This part hangs a drone's camera unit from four rubber dampers, so that motor vibration doesn't blur the pictures. Taking the axis of the camera's neck as datum (x forward), the dampers are 8 mm across and stand at x -18 and 13, y 20 and -20, each with an M3 hole 5.5 mm deep in its top; the neck's top is 22 mm across, lies level with them and has M3 holes 6 mm deep at y 7 and -7. The camera weighs up to 0.1 kg and the aircraft pulls 3 g, which makes 2.9 N; 300 are needed a year.

All six fixing points lie in one plane, so a flat plate does the job: it lies on the dampers, and the camera hangs from its underside. I laser-cut it from 5052 aluminium sheet and tumble it to take off the burrs.

The outline is 41 x 50 mm with 5 mm corners. That puts each damper's centre 5 mm from the edges, so the plate covers the whole 8 mm rubber. All holes are 3.4 mm, for M3 with some room.

Strength decides nothing here. Half the load at 13 mm from the dampers gives 1.45 x 13 = 19 N mm, and 19 / 14.5 = 1.3 MPa across the camera's screw holes. At 1.52 mm the plate is stiff against the soft rubber. M3 x 6 screws then reach 4.5 mm into the threads and bottom in neither the dampers nor the neck.

CAD program (build123d, mm):

```python
"""Camera plate."""

from build123d import *

DAMPERS = [(x, y) for x in (-18, 13) for y in (-20, 20)]
CAMERA_PLATE, CAMERA_SCREWS = 1.52, 14
CLEAR = {2: 2.4, 2.2: 2.6, 2.5: 2.9, 3: 3.4}
SIDES = (1, -1)  # left, right

rear, front = DAMPERS[0][0], DAMPERS[-1][0]
with BuildPart() as plate:
    with BuildSketch():
        with Locations(((rear + front) / 2, 0)):
            RectangleRounded(front - rear + 10, 2 * DAMPERS[-1][1] + 10, 5)
        with Locations(*DAMPERS, *((0, side * CAMERA_SCREWS / 2) for side in SIDES)):
            Circle(CLEAR[3] / 2, mode=Mode.SUBTRACT)
    extrude(amount=CAMERA_PLATE)

result = plate.part
```
